A bumper ring of 42.4 mm tube surrounds the head of a hanging waste grab and takes knocks there, as when the grab tips over on the heap; six of these arms hold it, 240 a year. The ring's centreline has a radius of 840 mm and lies 30 mm below the underside of the grab's head flange, a 20 mm plate that reaches from 420 to 575 mm radius. Above each arm the flange has an M16 hole at 510 mm radius, tapped from above once the arm is in place, and a flat cap will close the arm's outer end.

Knocks come from any side, so I want a closed section that resists bending both ways and twisting. Box section of 100 by 60 by 4 mm in S235 does that and needs only sawing to length. Its 60 mm height puts the middle exactly 30 mm below the flange, level with the ring.

The arm runs from 450 to 861 mm radius, which gives 125 mm of overlap under the flange for welding. At the outer end a 44 mm slot is milled through both side walls, open to the end. A 42.8 mm slot would give a ring of nominal size 0.4 mm of play, but 42.4 mm tube may measure 42.9 mm as delivered, 0.1 mm too much for it, and goes slightly oval when it is rolled. The 44 mm slot leaves such a tube 1.1 mm for that. A ring of nominal size has 1.6 mm of play; the weld bridges the gap. The ring is welded there, and the end is flush with the outside of the tube for the cap.

A 20 mm hole in the top wall at 510 mm radius lets the M16 tap run out below the flange.

The part in CadQuery (millimetres):

```python
"""Guard arm. x runs outward from the grab's axis; z = 0 is the arm's middle, 30 mm below the head flange."""

from math import sqrt
import cadquery as cq

RING_PLAY = 1.6  # for tube delivered 0.5 oversize and rolled slightly oval; the weld bridges it
GUARD_R = 840
GUARD_TUBE = 42.4
ARM_W = 100
ARM_H = 60
ARM_WALL = 4
ARM_CORNER = 8
ARM_START = 450
ARM_HOLE = 20
TOP_BOLT_R = 510
ARM_END, ARM_SLOT_AT = GUARD_R + GUARD_TUBE / 2, sqrt(GUARD_R**2 - (ARM_W / 2) ** 2)


def rounded_bar(width, height, corner):
    """A solid bar over the arm's length, its long edges rounded."""
    return (
        cq.Workplane("YZ", origin=(ARM_START, 0, 0))
        .rect(width, height)
        .extrude(ARM_END - ARM_START)
        .edges("|X")
        .fillet(corner)
    )


bore = rounded_bar(ARM_W - 2 * ARM_WALL, ARM_H - 2 * ARM_WALL, ARM_CORNER - ARM_WALL)
slot_h = GUARD_TUBE + RING_PLAY
ring_slot = (
    cq.Workplane("XZ", origin=(ARM_END, 0, 0))
    .slot2D(2 * (ARM_END - ARM_SLOT_AT) + slot_h, slot_h)
    .extrude(ARM_W, both=True)
)
tap_hole = cq.Workplane("XY").center(TOP_BOLT_R, 0).circle(ARM_HOLE / 2).extrude(ARM_H)

result = (
    rounded_bar(ARM_W, ARM_H, ARM_CORNER)
    .cut(bore)
    .cut(ring_slot)
    .cut(tap_hole)  # lets the head flange's tap through
)
```
